A crawler's large wheel has a two-part rim, and this is the half toward the vehicle, 1,200 a year, working in wet grit. With positions in millimetres from the vehicle's centre plane, it meets the outer half at a flat face at 140, where that half has six 5.5 mm holes on a 105 mm circle in a 3 mm web and a central dish of 85.9 mm diameter reaching back to 127; it also carries the inner side of a rubber tyre that starts at 110, with a bore of 167.6 mm and a recess of 172.4 mm in its first 2 mm, and it must squeeze the tyre's inner bead, which lies between radii 65 and 71 and starts at 130.5. The wheel takes up to 236 N at the tread.

The tyre wants a large ring and the screws want a small thick one, so the section is a step. I turn it from heavy 6061 tube, with tyre seat and register in one chucking so that the wheel runs true.

The tyre's seat is 171 mm in diameter, 2 % over the rubber's bore, with a 176 mm lip that keeps the tyre from creeping inward. A web 2 mm thick leads in to the screw ring. Its outer face lies at 132, so tightening the halves squeezes the bead by 1.5 mm.

The ring is 9 mm thick and has six M5 threads. An M5 × 12 screw through the 3 mm web gets 9 mm of thread. Between the threads, curved pockets 7.5 mm deep take out weight. An 86 mm register, 3 mm long, centres on the dish; behind it the bore opens to 92 mm, so only the short land needs a close fit.

CAD program (CadQuery, mm):

```python
"""Inner rim."""

import math
import cadquery as cq

LEAD_IN = 0.5
TYRE_IN_X = 110
RIM_WALL = 2
RIM_WEB_X = 140
DISH_R = 43
INNER_LIP_R, INNER_SEAT_R, INNER_WEB_X, INNER_RING_R = 88, 85.5, 130, 58
RIM_PCD = 105
RIM_POCKETS = (52, 40, 8, 7.5)


def polar(r, degrees):
    return r * math.cos(math.radians(degrees)), r * math.sin(math.radians(degrees))


def section(points):
    """Half the section of a round piece, as (radius, z); a third number chamfers that corner."""
    corners = []
    for before, p, after in zip(points[-1:] + points, points, points[1:] + points[:1]):
        here = cq.Vector(*p[:2])
        if len(p) > 2:
            corners += [here + (cq.Vector(*q[:2]) - here).normalized() * p[2] for q in (before, after)]
        else:
            corners.append(here)
    return cq.Workplane("XZ").polyline([(c.x, c.y) for c in corners]).close()


def arc_pocket(r, degrees, width, depth):
    """A curved slot about z, with its middle on +x."""
    half, inner, outer = degrees / 2, r - width / 2, r + width / 2
    x, y = polar(r, half)
    dx, dy = polar(width / 2, half + 90)
    return (
        cq.Workplane("XY", origin=(0, 0, RIM_WEB_X))
        .moveTo(*polar(outer, -half))
        .threePointArc((outer, 0), polar(outer, half))
        .threePointArc((x + dx, y + dy), polar(inner, half))
        .threePointArc((inner, 0), polar(inner, -half))
        .threePointArc((x + dx, -y - dy), polar(outer, -half))
        .close()
        .extrude(-depth)
    )


def make_inner_rim():
    lip_x, web, inside = TYRE_IN_X + 2, INNER_WEB_X + RIM_WALL, INNER_SEAT_R - RIM_WALL
    rim = section([
        (inside, TYRE_IN_X, 0.8), (INNER_LIP_R, TYRE_IN_X, 0.5), (INNER_LIP_R, lip_x), (INNER_SEAT_R, lip_x),
        (INNER_SEAT_R, web, 1), (INNER_RING_R, web), (INNER_RING_R, RIM_WEB_X, 0.5),
        (DISH_R, RIM_WEB_X, LEAD_IN), (DISH_R, RIM_WEB_X - 3), (DISH_R + 3, RIM_WEB_X - 3),
        (DISH_R + 3, INNER_WEB_X + 1, 0.5), (INNER_RING_R + 1, INNER_WEB_X + 1), (INNER_RING_R + 2, INNER_WEB_X),
        (inside, INNER_WEB_X, 1.5),
    ]).revolve(360, (0, 0), (0, 1))
    holes = (
        cq.Workplane("XY", origin=(0, 0, RIM_WEB_X))
        .polarArray(RIM_PCD / 2, 90, 360, 6)
        .circle(5 / 2)
        .extrude(INNER_WEB_X - RIM_WEB_X)
    )
    rim = rim.cut(holes)
    pocket = arc_pocket(*RIM_POCKETS)
    for k in range(6):
        rim = rim.cut(pocket.rotate((0, 0, 0), (0, 0, 1), 60 * k))
    return rim


result = make_inner_rim()
```
